We need 400 a year of the post that carries a turbomolecular pump's spindle and leads its bearings' heat down to the water-cooled base. Heights count from the base's floor, which has an 86 mm bore, free for 6 mm down, and six M5 threads on a 100 mm circle; the spindle's floating sleeve, 47.4 mm across, stands from 3 to 133.2 mm on a 1 mm washer (47 x 40 mm), with 0.3 mm of oil round it between O-rings at 9 and 117 mm, which measure 49.4 mm across before they enter. A cap with four M4 screws on a 58 mm circle must lie 0.2 mm above the sleeve and hold it against 3.3 kN when air lifts the rotor, purge nitrogen must pass from the motor room below (66 mm across) to the cap without touching the oil, and the rotor's 74 mm bore turns round the post from 88 mm up.

The post is turned from 6061-T6, which conducts heat about ten times better than stainless steel. A spigot of 85.94 mm centres it in the base, and a foot 112 mm across and 10 mm thick takes the six screws. At 3.3 kN of lift each carries 550 N.

The 48 mm bore gives the 0.3 mm oil film. It narrows to 40 mm at the bottom, which makes a seat for the washer 2 mm above the floor. The mouth opens to 50 mm, so the 49.4 mm O-rings enter without being cut. The top face is at 133.4 mm, 0.2 mm above the sleeve.

Outside, 68 mm leaves 3 mm to the turning rotor. The wall is then 10 mm thick, enough for two 5 mm purge bores, gun-drilled from end to end with 2.5 mm of metal on either side, or 1.5 mm inside at the widened mouth. An M5 hole at 28 mm, between the two O-rings, fills the film. Its spot face seats a sealing screw. A sharp edge where the hole meets the bore could cut the lower O-ring as it slides past to its place at 9 mm, so that edge is rounded to 0.5 mm and polished from inside the bore.

CAD program (CadQuery, mm):

```python
"""Column. The base's floor, from which the brief counts heights, is at z = 117 (FLOOR_Z)."""

import cadquery as cq

PITCH = {3: 0.5, 4: 0.7, 5: 0.8, 6: 1, 8: 1.25}
CLEAR = {3: 3.4, 4: 4.5, 5: 5.5, 6: 6.6, 8: 9}
CORE = {3: 2.5, 4: 3.3, 5: 4.2, 6: 5, 8: 6.8}
BREAK = 0.3
FLOOR_Z = 117
PILOT_R = 43
BEARING_H = 10
BEARING_Z = (122, 240)
UPPER_TOP = BEARING_Z[1] + BEARING_H
END_PLAY = 0.2  # from the lower bearing to the sleeve's shoulder, and from sleeve to cap: a lifted rotor stops after twice this
SLEEVE_Z = 120
SLEEVE_TOP = UPPER_TOP + END_PLAY
SLIDER_T = 1
OIL_Z = 145
COLUMN_R = 34
COLUMN_BORE_R = 24
COLUMN_FOOT_R = 56
COLUMN_FOOT_H = 10
COLUMN_TOP = SLEEVE_TOP + END_PLAY
COLUMN_Z = FLOOR_Z - 5
FOOT_TOP = FLOOR_Z + COLUMN_FOOT_H
LEDGE_Z = SLEEVE_Z - SLIDER_T


def above(z):
    return cq.Workplane("XY", origin=(0, 0, z))


def drill(places, d, depth):
    return places.circle(d / 2).extrude(-depth, combine=False)


# The profile with its square outside corners broken.
COLUMN_PROFILE = [
    (PILOT_R - 0.5, COLUMN_Z),
    (PILOT_R - 0.03, COLUMN_Z + 1),
    (PILOT_R - 0.03, FLOOR_Z),
    (COLUMN_FOOT_R - BREAK, FLOOR_Z),
    (COLUMN_FOOT_R, FLOOR_Z + BREAK),
    (COLUMN_FOOT_R, FOOT_TOP - BREAK),
    (COLUMN_FOOT_R - BREAK, FOOT_TOP),
    (COLUMN_R + 2, FOOT_TOP),
    (COLUMN_R, FOOT_TOP + 2),
    (COLUMN_R, COLUMN_TOP - BREAK),
    (COLUMN_R - BREAK, COLUMN_TOP),
    (COLUMN_BORE_R + 1, COLUMN_TOP),
    (COLUMN_BORE_R, COLUMN_TOP - 3),
    (COLUMN_BORE_R, LEDGE_Z),
    (20 + BREAK, LEDGE_Z),
    (20, LEDGE_Z - BREAK),
    (20, COLUMN_Z + BREAK),
    (20 + BREAK, COLUMN_Z),
]

column = cq.Workplane("XZ").polyline(COLUMN_PROFILE).close().revolve(360, (0, 0), (0, 1))

# Foot screws
column = column.cut(drill(above(FOOT_TOP).polarArray(50, 30, 360, 6), CLEAR[5], COLUMN_FOOT_H))

# Cap taps: thread, then the core drilled three pitches deeper
column = column.cut(drill(above(COLUMN_TOP).polarArray(29, 0, 360, 4), 4, 9))
column = column.cut(drill(above(COLUMN_TOP).polarArray(29, 0, 360, 4), CORE[4], 9 + 3 * PITCH[4]))

# purge gas passes beside the bearings
column = column.cut(drill(above(COLUMN_TOP).polarArray(29, 45, 360, 2), 5, COLUMN_TOP - COLUMN_Z))

# Oil port: a flat seat and a tapped hole into the bore
OIL_FACE = cq.Plane(origin=(1 - COLUMN_R, 0, OIL_Z), xDir=(0, -1, 0), normal=(-1, 0, 0))
column = column.cut(cq.Workplane(OIL_FACE).circle(11 / 2).extrude(1))
column = column.cut(drill(cq.Workplane(OIL_FACE), 5, 7))
column = column.cut(drill(cq.Workplane(OIL_FACE), CORE[5], 7 + 3 * PITCH[5]))

# The oil hole's edge in the bore, rounded and polished so that the lower O-ring slides past uncut
OIL_EDGE = cq.selectors.BoxSelector((-COLUMN_BORE_R - 0.4, -3, OIL_Z - 3), (-COLUMN_BORE_R + 0.4, 3, OIL_Z + 3))
column = column.edges(OIL_EDGE).fillet(0.5)

result = column
```
